At full lock a vehicle's swinging towing arm runs against a steel ear on the hull. A soft layer on each side of the arm has to take the blow.

- Arm: 70 mm square tube; heights are from its axis.
- The ear's upright edge meets the arm's side 136 mm from the swing axis, and spans 16 to 54 mm below the arm's axis.
- The layer lies between two 4 mm steel plates that take its outline: one welded to the arm, the other struck by the ear. At full lock the struck face must lie 55 mm from the arm's axis.
- Moment at the stop: 1.5 kNm.
- Sun, rain, mud.
- 60 a year.

The force at the stop is 1.5 kNm/0.136 m = 11 kN. I spread it over a pad of 70 x 40 mm, which makes 3.9 MPa, a load that a solid rubber pad can bear for short blows.

A 4 mm struck plate of mild steel couldn't spread it that far, though. The ear meets it in a line across its middle, so each half bends it with 5.5 kN x 17.5 mm = 96 Nm. On a section of 40 x 4²/6 = 107 mm³ that makes 900 MPa, and mild steel yields at 235: the plate would fold round the ear and overload the middle of the rubber. So I ask the plate's designer to make the struck one, still 4 mm thick, of wear-resistant steel of 450 HB, which yields at about 1100 MPa. It is glued and not welded, so it keeps its hardness. Its ends bend back by only 0.7 mm, so the pad is pressed nearly evenly. A thicker plate would take its room from the rubber, and make the stop harder. The model below holds only the pad, without the plates.

The pad's 70 mm lie along the arm, centred on the point of contact, so that it is pressed without tilting. Its 40 mm of height, set from 10 to 50 mm below the arm's axis, covers most of the ear's edge.

EPDM stands up to sun and rain. From the arm's side at 35 mm to the struck face at 55, less the two plates, there are 12 mm. A plain sheet fills them, so the pad is cut by water jet, with 3 mm corners, and glued to both plates. For 60 pieces a year a mould would not pay, and a flat block needs none.

The model, in CadQuery:

```python
"""Yaw buffer. Origin in the middle of the face toward the arm, 136 mm from the swing axis and 30 mm below the arm's axis; x runs along the arm, y is upright, z points away from the arm."""

import cadquery as cq

NECK_PAD = (70, 40, 12)

result = cq.Workplane("XY").box(*NECK_PAD, centered=(True, True, False)).edges("|Z").fillet(3)
```
